**Purpose:** the point by which a site crane slings a 680 kg machine.

- Datum: middle of the top face of a 100 mm square steel boom tube. The eye stands across the boom.
- Two 10 mm vacuum pipes run along the boom, 17 mm left and right, centres 30 mm up. They pass the eye's place and can't be moved.
- Shackle: bow up to 40 mm across. It must not touch the pipes.
- A cable tray starts 50 mm to the right, 22 mm up.
- The boom is parked 23.5° below level when slung, and the sling hangs upright.
- Load: 6.7 kN at rest.
- Outdoors all year.
- 150 a year.

Because the boom slopes when it is slung, the pull isn't in the plate's plane: 6.7 kN × sin 23.5° = 2.7 kN bends it sideways. That sets the thickness.

The eye is 15 mm S355, laser-cut and welded on edge across the boom. Its foot is 84 mm wide. A 46 mm hole, centred 75 mm up, takes the shackle, and its lower edge is 17 mm above the pipes. The ring round it is 14 mm wide.

The pipes go through the plate in two 10.6 mm holes, so they needn't bend round it. There the section is weakest: about 59 mm wide, with a modulus of 59 × 15² / 6 = 2210 mm³. The pull acts 68 mm higher, at the hole's top: 2.7 kN × 68 mm gives about 83 MPa, and 90 with the direct pull. At the welded foot the section is larger but the arm is 98 mm, so the stress is much the same. That is nearly four times under yield at rest, and a crane's snatch can double the pull: 180 MPa, about half the 355 of S355. A 10 mm plate would be too weak: 195 MPa at rest, and 390 in such a snatch, over the yield. The eye still needs a proof test and gentle slinging.

The model, in build123d:

```python
"""Lifting eye, drawn flat: x runs across the boom, y up and z along the boom. The middle of the boom's top face is at (0, 202, 0)."""

from math import acos, atan2, cos, degrees, hypot, radians, sin
from build123d import *

BOOM_Z = 152
OUTER = (100, 3.6)
PIPE_D = 10
PIPE_X = 17
PIPE_Z = 232
Z = (0, 0, 1)
SIDES = (-1, 1)
BOOM_TOP = BOOM_Z + OUTER[0] / 2


def around(*circles, on=Plane.XY):
    """The outline that wraps circles (x, y, r), taken anticlockwise. r = 0 is a corner, a negative r a hollow."""
    runs, edges = [], []
    for (x0, y0, r0), (x1, y1, r1) in zip(circles, circles[1:] + circles[:1]):
        out = atan2(y1 - y0, x1 - x0) - acos((r0 - r1) / hypot(x1 - x0, y1 - y0))
        runs.append((out, Vector(x0 + r0 * cos(out), y0 + r0 * sin(out)), Vector(x1 + r1 * cos(out), y1 + r1 * sin(out))))
    for (x, y, r), (a, _, start), (b, end, far) in zip(circles, runs[-1:] + runs, runs):
        if r:
            turn = radians(degrees(b - a) % 360 if r > 0 else -(degrees(a - b) % 360))
            edges.append(Edge.make_three_point_arc(start, (x + r * cos(a + turn / 2), y + r * sin(a + turn / 2)), end))
        edges.append(Edge.make_line(end, far))
    return on * Face(Wire(edges))


def aim(point, direction, across=None):
    return Location(Plane(point, x_dir=across, z_dir=direction))


def holes(d, *points, along=Z):
    """Holes right through."""
    with Locations(*(aim(p, along) for p in points)):
        Hole(d / 2, 1500)


with BuildPart() as eye:
    extrude(around((-42, BOOM_TOP, 0), (42, BOOM_TOP, 0), (0, 277, 37)), 7.5, both=True)
    holes(46, (0, 277))
    holes(PIPE_D + 0.6, *((s * PIPE_X, PIPE_Z) for s in SIDES))

result = eye.part
```
